The first joint of a welding arm is hollow, and its motor cables pass through the middle. Around them is a gear room full of grease. A fixed tube has to keep the two apart while the upper part of the joint turns ±165°.

Measured along the axis from the screwing face on the fixed base, toward the turning part:
- From 0 to 24: a bore of 60 in the base, with an O-ring at its mouth.
- Beyond it: a turning gear with a bore of 64.
- From 164 to 172: a turning lip seal for a 60 mm shaft.
- From 172 to 188: a turning mouth with a bore of 62. The cables must not rub on its edge.
- Four M5 threads on an 80 circle in the base's face, which is free to 128 across, inside the heads of nine M12 screws.
- Cables: two of 11, one of 8 and three of 6.
- 30 a year.

The seal wants a round, smooth steel surface, and the base wants a close pilot. Both call for 60 mm, so one outside diameter of 59.96 runs the whole length. I turn it from C45 hollow bar.

The bore is 52, which leaves a wall of 4. The six cables fill (2 × 11² + 8² + 3 × 6²) / 52² = 15% of it, so the bundle can twist by 165° each way without jamming.

A flange 96 across and 6 thick closes on the O-ring and takes four M5 screws in 5.5 mm holes. It sits on the cable side of the base, so the tube can be pushed in last, after the gears.

The tube ends at 196, 8 beyond the turning mouth, so the cables leave over its edge. The turning gear has 2 mm of air round it and the mouth 1 mm.

The bore's edge is rounded to a radius of 2 and polished at both ends, because the motor cables would chafe through on a sharp one as the joint turns. At the far end that still leaves 1 mm of flat inside the outer chamfer.

CAD program (CadQuery, mm):

```python
"""J1 cable tube."""

import math
import cadquery as cq


def ring(d, count, start=0):
    turns = [math.radians(start + 360 * k / count) for k in range(count)]
    return [(d / 2 * math.cos(t), d / 2 * math.sin(t)) for t in turns]


CLEAR = {3: 3.4, 4: 4.5, 5: 5.5, 6: 6.6, 8: 9, 10: 11, 12: 13.5, 16: 17.5, 20: 22}
FIT = 0.04
BASE_DECK = 98
J1_TUBE = (60, 52, 96, 6)
J1_TUBE_HOLES = ring(80, 4, 45)
TURRET_TOP = 280


d, bore, flange, t = J1_TUBE
plate = (
    cq.Workplane("XY", origin=(0, 0, -t))
    .circle(flange / 2)
    .extrude(t)
    .edges("%CIRCLE")
    .chamfer(0.5)
)
tube = (
    cq.Workplane("XY", origin=(0, 0, -t))
    .circle((d - FIT) / 2)
    .extrude(t + TURRET_TOP + 14 - BASE_DECK)
    .faces(">Z")
    .edges()
    .chamfer(1)
    .union(plate)
    .faces(">Z")
    .workplane(origin=(0, 0, 0))
    .hole(bore)
)
tube = tube.cut(
    cq.Workplane("XY").pushPoints(J1_TUBE_HOLES).circle(CLEAR[5] / 2).extrude(-t)
)
tube = (
    tube.edges("%CIRCLE")
    .filter(lambda edge: abs(edge.radius() - bore / 2) < 1e-6)
    .fillet(2)  # polished, for the cables rub here
)

result = tube
```
